Hosed water must stay out of the belt case on a robot's wrist, where a cast cover meets a flat machined face. The joint's outline is a circle of 49 mm radius about the origin and one of 41 mm radius 83 mm below it, joined by tangents; the cover's rim is about 4 mm wide. Two M5 screws, at 32 mm to each side and 41 mm below the origin, pass through bosses of 10 mm radius that run into the rim. Each has a washer 10 mm across and 1 mm thick in the joint, which sets the gap. A belt and its pulleys fill the space inside, which is milled into the flat face too: the face ends 5.6 mm inward from the middle of one screw, and 4.6 mm from the middle of the other, where the belt's idler needs room. 1,500 pieces a year are needed.

With only two screws, the cover can't press hard all round, so the seal has to be soft. I choose closed-cell foam 1.5 mm thick, which closes to the washers' 1 mm.

The outer edge follows the case, 0.3 mm inside it, so no foam shows. The inner edge runs 5 mm inside the case. That makes a band about 4.7 mm wide, a little more than the rim, so the rim still lands on foam if the piece lies slightly off, and the belt stays free.

At the screws the band widens inward to 24 mm from the middle and 8 mm above and below each screw. A 10.4 mm hole takes the washer, and 2.8 mm of foam remains on its inner side. But nearly all of that foam hangs over the belt's room, where nothing presses it: the flat face reaches only 0.4 mm past the hole at one screw, and stops 0.6 mm short of the hole's edge at the other. So the gasket can't stop water that comes in past a screw head: it would seep under the washer to the belt. That water has to be stopped at the head, and I ask the cover's designer for a bonded seal of 5.7 x 10 x 1 mm under each. The cover's counterbores are 13 mm wide, so the seal fits in. The cover's outer face falls away to both sides, which leaves them about 4.9 mm deep at the middle of each screw: on its seal, the 5 mm head stands about 1.1 mm out, still 0.9 mm below the ridge of that face. The screw is 16 mm long and passes 1 mm of seal, 6 mm of cover and 1 mm of washer, so 8 mm of it still reach into the thread.

The ring is one flat piece, cut on a steel-rule die.

The model, in FreeCAD:

```python
"""Cover gasket."""

import math
import FreeCAD as App
import Part
from FreeCAD import Vector

GASKET_T = 1.5
GASKET_HOLE = 10.4


def outline(points):
    """A closed outline through rounded corners (u, v, radius)."""
    corners = [Vector(u, v, 0) for u, v, radius in points]
    arcs = []
    for i, (u, v, radius) in enumerate(points):
        corner = corners[i]
        back = (corners[i - 1] - corner).normalize()
        ahead = (corners[(i + 1) % len(corners)] - corner).normalize()
        half = back.getAngle(ahead) / 2
        inward = (back + ahead).normalize()
        reach = radius / math.tan(half)
        start = corner + back * reach
        middle = corner + inward * (radius / math.sin(half) - radius)
        end = corner + ahead * reach
        arcs.append((start, middle, end))
    edges = []
    for arc, after in zip(arcs, arcs[1:] + arcs[:1]):
        edges.append(Part.Arc(*arc).toShape())
        edges.append(Part.LineSegment(arc[2], after[0]).toShape())
    return Part.Face(Part.Wire(edges))


COVER_FACE = -84
CASE_TOP_R, CASE_LOW_R, CASE_LOW = 49, 41, -83
COVER_SPOTS = [Vector(x, COVER_FACE, -41) for x in (-32, 32)]
COVER_WALL = 3.5


def case_corners(inset):
    """The belt case's outline as four rounded corners, from the top on the -x side, anticlockwise."""
    lean = math.asin((CASE_LOW_R - CASE_TOP_R) / CASE_LOW)
    top, low = CASE_TOP_R - inset, CASE_LOW_R - inset
    corner = lambda side, z, r: (round(side * (top + z * math.sin(lean)) / math.cos(lean), 1), z, r - 0.5)
    return [corner(-1, top, top), corner(-1, CASE_LOW - low, low), corner(1, CASE_LOW - low, low), corner(1, top, top)]


def gasket_window():
    """It follows the cover's rim, and goes round the two screw bosses."""
    (a, b, c, d), boss, z = case_corners(COVER_WALL + 1.5), COVER_SPOTS[1].x - 8, COVER_SPOTS[1].z
    wall = lambda high: round(c[0] + (d[0] - c[0]) * (high - c[1]) / (d[1] - c[1]), 1)
    right = [(wall(z - 8), z - 8, 2), (boss, z - 8, 6), (boss, z + 8, 6), (wall(z + 8), z + 8, 2)]
    return [a, *[(-x, v, r) for x, v, r in right[::-1]], b, c, *right, d]


gasket = outline(case_corners(0.3)).extrude(Vector(0, 0, GASKET_T))
holes = [Part.makeCylinder(GASKET_HOLE / 2, GASKET_T, Vector(p.x, p.z, 0)) for p in COVER_SPOTS]
window = outline(gasket_window()).extrude(Vector(0, 0, GASKET_T))

result = gasket.cut([window, *holes])
Part.show(result)
```
